- One of three legs under a round pot stand for outdoor gas cooking; 60,000 a year.
- Datum: floor and the stand's vertical axis, with the leg pointing outward.
- The stand ends in a skirt 7 mm thick with its lower edge at height 157. The inside face has radius 155.8 there and narrows upward at 4 degrees. The channel behind it is closed above height 185, and the outer face of an inner skirt stands at radius 140.5 to 143 from height 172 up.
- Two M6 × 20 bolts come through the skirt from outside, square to it, 5.7 degrees either side of the leg's middle, at height 165. Nothing can be held behind them during assembly.
- Up to 400 N upward at the foot, possibly at its outermost point.
- The foot must touch the ground at least 200 mm from the axis, for stability, and stay within 250 mm.
- Wet ground, warm stand, knocks.

The weight should go straight from skirt to leg, so the leg has a shoulder at height 157 under the skirt's edge. A 6.5 mm tongue, curved to the skirt, stands behind it. Under a pot, the bolts only stop the leg pivoting: 400 N at 68 mm, over an 8 mm lever and two bolts, pulls each with 1.7 kN.

No nut can be held inside, so the bolts screw into the leg. Two bosses thicken the tongue to 10 mm and give M6 enough thread in iron.

Grey iron, sand cast lying on its back, suits a shape that runs from 62 mm wide at the shoulder to a narrow ankle and a five-toed paw. The back is hollow with 4.5 mm walls, which saves weight and keeps the section even. Bending reaches roughly 95 MPa against a 250 MPa grade. The foot touches out to about 227 mm. The leg is then drilled, tapped and painted, with the skirt face left bare.

CAD program (FreeCAD, mm):

```python
"""Leg."""

import FreeCAD as App
import Part
from FreeCAD import Vector
from math import cos, pi, radians, tan

DRAFT = 2
M6 = 6
RING_Z = 190
SKIRT_Z = 157
RING_R = 160.5
LIP_R = 135.5
SKIRT_LEAN = 4
LEG_PAD = 7
LEG_BOLT_Z, LEG_BOLT_ANGLE, TOES, LEG_SIDE_LEAN = 165, 5.7, 5, 2.5
LEG_WALL = 4.5  # the back is hollow
TONGUE, TONGUE_WIDTH, TONGUE_Z, TONGUE_BACK = 6.5, 52, 178, 139
LEG_LEAN = 15  # the tongue's top slopes the way the leg leaves its mould
LEG_THREAD, LEG_BOSS_D = 10, 14  # the bolts screw into two bosses of the tongue
LEG_ROWS = [  # height, back, crown, half width, fall from the crown to the sides, depth between the toes
    (SKIRT_Z, 148.5, 163, 31, 3, 0),
    (144, 150.5, 163.5, 29.5, 3, 0),
    (128, 152.5, 165, 27, 2.5, 0),
    (110, 155, 167.5, 24, 2.5, 0),
    (90, 159.5, 172, 20.5, 2, 0),
    (70, 165, 178, 17.5, 2, 0),
    (50, 172, 187.5, 16.5, 3, 0),
    (36, 179, 198, 18, 6, 0),
    (24, 185, 212, 21.5, 12, 1.5),
    (14, 191, 224, 25, 18, 3.5),
    (6, 195, 229, 26, 20, 5),
    (0, 197, 227.5, 25.5, 19, 4.5),
    (-6, 199, 221, 23, 14, 2.5),
]


def skirt(z, under=0):
    """A point on the section of the outer skirt, or so far under its face."""
    return RING_R + (RING_Z - z) * tan(radians(SKIRT_LEAN)) - under, z


def leg_bolt_seats(angle):
    """Places square to the skirt, under the heads of one leg's two bolts."""
    radius, z = skirt(LEG_BOLT_Z)
    return [
        App.Placement(Vector(0, 0, 0), App.Rotation(Vector(0, 0, 1), angle + side * LEG_BOLT_ANGLE))
        * App.Placement(Vector(radius, 0, z), App.Rotation(Vector(0, 1, 0), 90 - SKIRT_LEAN))
        for side in (-1, 1)
    ]


def turned(*points):
    """A solid of revolution about z, from (radius, z) points."""
    # drawn at -x, so that the seam stays clear of the leg
    outline = [Vector(-radius, 0, z) for radius, z in points]
    face = Part.Face(Part.makePolygon(outline + outline[:1]))
    return face.revolve(Vector(0, 0, 0), Vector(0, 0, 1), 360)


def spline_outline(points, corners):
    """A closed wire: a spline through the points, then straight lines by way of the corners."""
    curve = Part.BSplineCurve()
    curve.interpolate(points)
    lines = Part.makePolygon([points[-1]] + corners + [points[0]])
    return Part.Wire([curve.toShape()] + lines.Edges)


def leg_body(wall=0):
    """The solid leg, run on below the floor; or, with a wall, the hollow of its back under the shoulder."""
    steps = [k / (2 * TOES) for k in range(-2 * TOES, 2 * TOES + 1)]
    sections = []
    for z, back, crown, half, fall, toe in LEG_ROWS:
        if wall:
            back, crown, half, fall, toe = back - 3, crown - wall - toe / 2 - fall / 8, half - wall, 0.9 * fall, 0
        front = []
        for across in steps:
            arch = fall * abs(across) ** 1.7 + 1.5 * across**10
            groove = toe * (1 - abs(cos(across * TOES * pi / 2)))
            spread = across * (5 - across**2) / 4  # the middle toe is the widest
            front.append(Vector(crown - arch - groove, spread * (half - LEG_SIDE_LEAN), z))
        sections.append(spline_outline(front, [Vector(back - 1, half, z), Vector(back - 1, -half, z)]))
    body = Part.makeLoft(sections, True, False, False, 8)
    if wall:
        above = Part.makeBox(600, 600, 50, Vector(-300, -300, SKIRT_Z - TONGUE))
        body = body.cut(above)
    return body


def leg_back():
    """All that lies behind the leg's two back edges."""
    section = Part.Face(
        spline_outline(
            [Vector(back, 0, z) for z, back, *_ in LEG_ROWS],
            [Vector(LIP_R, 0, LEG_ROWS[-1][0]), Vector(LIP_R, 0, SKIRT_Z)],
        )
    )
    left = section.extrude(Vector(0, TONGUE_WIDTH, 0))
    right = section.extrude(Vector(0, -TONGUE_WIDTH, 0))
    return left.fuse(right)


def rounded_square(width, radius, x, z):
    """A level square wire with round corners, centred at (x, 0, z)."""
    reach = width / 2 - radius
    arcs = [
        Part.makeCircle(radius, Vector(x + i * reach, j * reach, z), Vector(0, 0, 1), start, start + 90)
        for i, j, start in ((1, 1, 0), (-1, 1, 90), (-1, -1, 180), (1, -1, 270))
    ]
    edges = []
    for k, arc in enumerate(arcs):
        edges += [Part.makeLine(arcs[k - 1].Vertexes[-1].Point, arc.Vertexes[0].Point), arc]
    return Part.Wire(edges)


def tongue_outline():
    height = 4 * TONGUE
    inset = height * tan(radians(DRAFT))
    outline = Part.makeLoft(
        [
            rounded_square(TONGUE_WIDTH, 6, TONGUE_WIDTH / 2, 0),
            rounded_square(TONGUE_WIDTH - 2 * inset, 6 - inset, TONGUE_WIDTH / 2, height),
        ],
        True,
        True,
    )
    outline.Placement = App.Placement(
        Vector(TONGUE_BACK, 0, TONGUE_Z), App.Rotation(Vector(0, 1, 0), 90 - LEG_LEAN)
    )
    return outline


def tongue():
    # The top of the leg lies against the inside of the skirt, bare iron on bare iron
    back, low, high = LEG_PAD + TONGUE, SKIRT_Z - TONGUE, RING_Z
    plate = turned(skirt(low, LEG_PAD), skirt(high, LEG_PAD), skirt(high, back), skirt(low, back))
    plate = plate.common(tongue_outline())
    for seat in leg_bolt_seats(0):
        boss = Part.makeCone(LEG_BOSS_D / 2, LEG_BOSS_D / 2 + 1, LEG_THREAD - TONGUE + 1)
        boss.Placement = seat * App.Placement(Vector(0, 0, -LEG_PAD - LEG_THREAD), App.Rotation())
        plate = plate.fuse(boss)
    # the roots of the bosses
    roots = [
        e
        for e in plate.Edges
        if not isinstance(e.Curve, (Part.Line, Part.Circle))
        and abs(e.CenterOfMass.y) < TONGUE_WIDTH / 2 - 3
        and abs(e.CenterOfMass.z - LEG_BOLT_Z) < 8
    ]
    return plate.makeFillet(2, roots)


def leg_casting():
    below = Part.makeBox(600, 600, 50, Vector(-300, -300, -50))
    return leg_body().cut(leg_back()).cut(leg_body(LEG_WALL)).cut(below).fuse(tongue())


leg = leg_casting()
reach = 1.5 * (LEG_PAD + LEG_THREAD)
for seat in leg_bolt_seats(0):
    hole = Part.makeCylinder(M6 / 2, 2 * reach)
    hole.Placement = seat * App.Placement(Vector(0, 0, -reach), App.Rotation())
    leg = leg.cut(hole)

result = leg.removeSplitter()
Part.show(result)
```
